Between a drone camera's roll motor and its pitch axis we need a yoke, 3,000 a year, exposed to salt spray.

Datum: the middle of the roll motor's front face, 20.5 across, with two M2 threads at x ±5.5 and a hollow shaft for two 1 mm leads with 2.8 plugs. The pitch axis runs along x, 24.3 ahead.

At x −24.2 a plate carrying the pitch motor lies against the yoke's outside, on two M2 screws 13.3 behind the axis, 4 above and below. Its motor fills the space from 10.3 behind the axis. The leads enter a slot in the plate, 3.2 wide and level with the axis, which ends 14.6 behind it. At x 20.5 to 23.5 a bearing housing with a 9 mm spigot sits on the axis. The camera's lower rear edge sweeps past the yoke at a radius of 19.4.

Roll stops at ±40 degrees on two 1.5 mm pins, 12.8 from the roll axis and 15.5 degrees either side of upright. A 1.5 mm pin on the camera, 8.6 from the pitch axis and 2.5 degrees behind upright when the camera is level, must be stopped at 30 degrees up and 110 down. Motor torque is 0.03 N m.

The yoke is one strip bent into a U, cut by laser from aluminium sheet and anodised. At 3 mm thick it fills the bearing housing's spigot and gives the M2 screws of the motor's plate over seven turns of thread.

The roll pins set the strip's width. At 40 degrees its edge must meet a pin 34.5 degrees away, so 2 × 12.8 × sin 34.5° − 1.5 = 13 mm. The same edge stops the camera's pin at 30 degrees up. For 110 down, a small horn grows from the right-hand end.

The left side stops 11 mm behind the axis, clear of the pitch motor. The right side runs on to a 14.5 mm disc round the bearing housing. The back's inner face is 21.3 mm from the axis, which leaves the camera 1.9 mm.

The motor's screws are countersunk, so the leads lie flat over them. A 3.2 mm hole and a notch in the left end let the plugs through. Both bends have a 4 mm inside radius.

The model, in FreeCAD:

```python
"""Yoke."""

import math
import FreeCAD as App
import Part
from FreeCAD import Vector

CABLE_HOLE = 3.2
YOKE_NOTCH = 3
SHEET_T = 3
YOKE_W = 13
BEND_R = 4
ROLL_Y = -60
PITCH_Y = -92
PITCH_X = -24.2
GIMBAL_MOTOR_D = 20.5
GIMBAL_MOTOR_L = 7.7
ROTOR_SCREW_R = 5.5
YOKE_RIGHT = 20.5
YOKE_LEFT_END = 11
CHEEK_SCREW_Y = 13.3
CHEEK_SCREW_Z = 4
PIVOT_D = 14.5
PIVOT_SPIGOT = 9
PITCH_RANGE = (-30, 110)
STOP_D = 1.5
PITCH_STOP_R = 8.6
HORN = (10, 3)


def peg(at, way, d, length):
    """A round boss or core pin, d across."""
    return Part.makeCylinder(d / 2, length, Vector(*at), Vector(*way))


def countersink(at, way, d):
    """The seat of an ISO 10642 head, entering along the way."""
    way = Vector(*way).normalize()
    return Part.makeCone(1.12 * d + 0.55, d / 2, 0.62 * d + 0.55, Vector(*at) - way * 0.5, way)


def off_bar(r):
    """The angle from the yoke's bar at which a stop pin on this radius meets the bar's edge."""
    return math.degrees(math.asin((YOKE_W + STOP_D) / 2 / r))


PITCH_STOP_ANGLE = off_bar(PITCH_STOP_R) - PITCH_RANGE[0]
YOKE_Y = ROLL_Y - GIMBAL_MOTOR_L
axis = PITCH_Y - YOKE_Y


def bent_strip():
    """The yoke's bent strip, from the middle of the roll motor's face."""
    left, right, end = PITCH_X, YOKE_RIGHT + SHEET_T, axis + YOKE_LEFT_END
    points = [
        (left, end),
        (left, 0),
        (right, 0),
        (right, axis),
        (right - SHEET_T, axis),
        (right - SHEET_T, -SHEET_T),
        (left + SHEET_T, -SHEET_T),
        (left + SHEET_T, end),
    ]
    outline = Part.makePolygon([Vector(x, y, -YOKE_W / 2) for x, y in points + points[:1]])
    strip = Part.Face(outline).extrude(Vector(0, 0, YOKE_W))
    for y, r in ((0, BEND_R + SHEET_T), (-SHEET_T, BEND_R)):
        corners = [e for e in strip.Edges
                   if e.BoundBox.ZLength > YOKE_W / 2 and abs(e.CenterOfMass.y - y) < 0.01]
        strip = strip.makeFillet(r, corners)
    return strip


def pitch_horn():
    """The pitch stop's horn on the yoke's end."""
    horn = Part.makeBox(SHEET_T, HORN[0], HORN[1], Vector(0, 0, STOP_D / 2))
    horn = horn.makeFillet(0.8, [e for e in horn.Edges if e.BoundBox.XLength > SHEET_T / 2])
    horn.rotate(Vector(0, 0, 0), Vector(1, 0, 0), PITCH_STOP_ANGLE + PITCH_RANGE[1])
    horn.translate(Vector(YOKE_RIGHT, axis, 0))
    return horn


def lead_notch():
    """The round-ended notch in the yoke's left end."""
    r = CABLE_HOLE / 2
    end = axis + YOKE_LEFT_END
    start, middle = end - YOKE_NOTCH, end + YOKE_NOTCH - r
    a, b = Vector(PITCH_X, start, -r), Vector(PITCH_X, middle, -r)
    c, d = Vector(PITCH_X, middle, r), Vector(PITCH_X, start, r)
    outline = Part.Wire([
        Part.LineSegment(a, b).toShape(),
        Part.Arc(b, Vector(PITCH_X, middle + r, 0), c).toShape(),
        Part.LineSegment(c, d).toShape(),
        Part.LineSegment(d, a).toShape(),
    ])
    return Part.Face(outline).extrude(Vector(SHEET_T, 0, 0))


yoke = bent_strip().fuse([
    peg((0, 0, 0), (0, -1, 0), GIMBAL_MOTOR_D, SHEET_T),
    peg((YOKE_RIGHT, axis, 0), (1, 0, 0), PIVOT_D, SHEET_T),
    pitch_horn(),
]).removeSplitter()

yoke = yoke.cut(peg((0, 0, 0), (0, -1, 0), CABLE_HOLE, SHEET_T))
yoke = yoke.cut(peg((YOKE_RIGHT, axis, 0), (1, 0, 0), PIVOT_SPIGOT, SHEET_T))
yoke = yoke.cut(lead_notch())  # the leads' way to the slot in the pitch motor's plate
for x in (-ROTOR_SCREW_R, ROTOR_SCREW_R):
    yoke = yoke.cut(peg((x, 0, 0), (0, -1, 0), 2.2, SHEET_T))
    yoke = yoke.cut(countersink((x, -SHEET_T, 0), (0, 1, 0), 2))
for z in (-CHEEK_SCREW_Z, CHEEK_SCREW_Z):
    yoke = yoke.cut(peg((PITCH_X, axis + CHEEK_SCREW_Y, z), (1, 0, 0), 2, SHEET_T))

result = yoke.removeSplitter()
Part.show(result)
```
